We need an end piece for the top of a cart's post. The upper shelf rests on it through the blind bottom of a socket, with up to 180 N in a jolt, and is taken off and put back every working day. It should not scratch the socket or work loose.

The post is a tube, 31.7 mm outside and 29 mm inside, with its mouth bored to 29.4 mm for a depth of 7 mm. The socket's bore is 31.9 mm, and its entry is a cone. The bearing face must stand 3 mm beyond the tube's end. Measured down from that face, a locking pin enters the tube through a 6.5 mm hole centred at 17 mm; keep out of its way. 2,000 a year.

The piece sits between two anodised aluminium parts that meet daily, so a plastic face is the natural choice. I turn it from acetal. The load is small: 180 N on a 28.7 mm face is about 0.3 MPa.

The head is 3 mm thick and 31.7 mm across, flush with the tube, with a 1.5 mm chamfer that helps it through the socket's cone.

Under the head is a knurled band, 29.48 mm across and 6 mm long. It presses into the 29.4 mm bore with 0.08 mm of interference. That alone does not hold in frost: acetal shrinks more than aluminium, here by 0.0026 mm per °C, so a plug pressed in at 20 °C is loose at about -11 °C, and creep brings that point nearer. So the knurl is a diamond one, cut 0.3 mm deep, and the plug is pressed in with epoxy, which sticks to the degreased tube and keys into the knurl. Even with the grip all crept away, at -20 °C the band has drawn back only 40 × 0.0026 / 2 = 0.05 mm from the tube, and the press has flattened the knurl's crests by at most 0.08 / 2 = 0.04 mm, so the epoxy still reaches at least 0.3 - 0.04 - 0.05 = 0.21 mm into the knurl. It is spread on the band only, to keep it out of the pin's hole, and what squeezes out under the head is wiped off, as the socket leaves just 0.1 mm round the tube. The model shows the band plain, at its size over the knurl. Below the band a 28.8 mm shank leads the plug in straight.

The whole plug is 12 mm long. The pin's hole begins 13.75 mm from the face, so 1.75 mm stays free.

CAD program (OpenSCAD, mm):

```openscad
// Top plug.

$fn = 96;

POST_D = 32;
POST_WALL = 1.5;
CAP = 3;
SPIGOT_D = 31.7;
TOP_PLUG_L = 12;
KNURL_L = 6;
POST_BORE = POST_D - 2 * POST_WALL;
// the tube's mouth is bored to size, and the plug's band is so much larger
PLUG_SEAT = 29.4;
PLUG_GRIP = 0.08;

// The bearing face is z = 0 and z runs down into the tube, so the plug is drawn upside down.
// The shank slides into the tube; a knurled band under the head, drawn plain, is pressed in with epoxy.
// The knurl is a diamond one, cut 0.3 mm deep; the band's size is over the knurl.
module plug_outline(length) {
    head = SPIGOT_D / 2;
    band = (PLUG_SEAT + PLUG_GRIP) / 2;
    r = POST_BORE / 2 - 0.1;

    polygon([
        [0, 0],
        [head - 1.5, 0],
        [head, 1.5],
        [head, CAP],
        [band, CAP],
        [band, CAP + KNURL_L],
        [r, CAP + KNURL_L + 0.5],
        [r, length - 1],
        [r - 1, length],
        [0, length]
    ]);
}

rotate_extrude()
    plug_outline(TOP_PLUG_L);
```
